If a linear stage creeps past its travel, two of these at the leading end of the carriage meet the end piece and share a push of 1 kN. Each sits in a plastic cap, in a round recess 10.2 mm wide and 1 mm deep, and comes out through an 8.2 mm hole in a steel plate that is part of a seal 1.5 mm thick; screw heads beside it stand 2.1 mm above the seal and must never touch the end piece, which can lie up to 0.5 mm nearer to them than to the bumper. Oil mist is present, and 20,000 a year are needed.

With 500 N on each, the piece must give way and spring back, and it must survive oil: a moulded TPU stud does both.

A flange 10 mm wide and 1 mm thick fills the recess and is trapped behind the steel plate, so no glue or screw is needed. The 8 mm shank stands 9 mm out of the seal. That leaves at least 6.4 mm to squash before a screw head touches.

A 3.5 mm bore keeps the wall thin enough to mould evenly and softens the stud. The flat of the rounded tip is only 25 mm², or 20 MPa at 500 N, so how far it squashes has to be tested. One degree of draft inside and out, and a rounded tip, let it leave the mould.

The model, in build123d:

```python
"""Bumper. z = 0 bears on the cap, and the seal plate holds the flange."""

import math
from build123d import *

DRAFT = 1
SEAL_T = 1.5
BUMPER_D = 8
BUMPER_OUT = 9
BUMPER_BORE_D = 3.5
BUMPER_FLANGE_D = 10
BUMPER_FLANGE_T = 1
LOW = (Align.CENTER, Align.CENTER, Align.MIN)

length = BUMPER_FLANGE_T + SEAL_T + BUMPER_OUT
lean = length * math.tan(math.radians(DRAFT))
with BuildPart() as bumper:
    Cylinder(BUMPER_FLANGE_D / 2, BUMPER_FLANGE_T, align=LOW)
    Cone(BUMPER_D / 2, BUMPER_D / 2 - lean, length, align=LOW)
    fillet(bumper.edges().sort_by(Axis.Z)[-1], 0.6)
    Cone(BUMPER_BORE_D / 2, BUMPER_BORE_D / 2 - lean, length, align=LOW, mode=Mode.SUBTRACT)

result = bumper.part
```
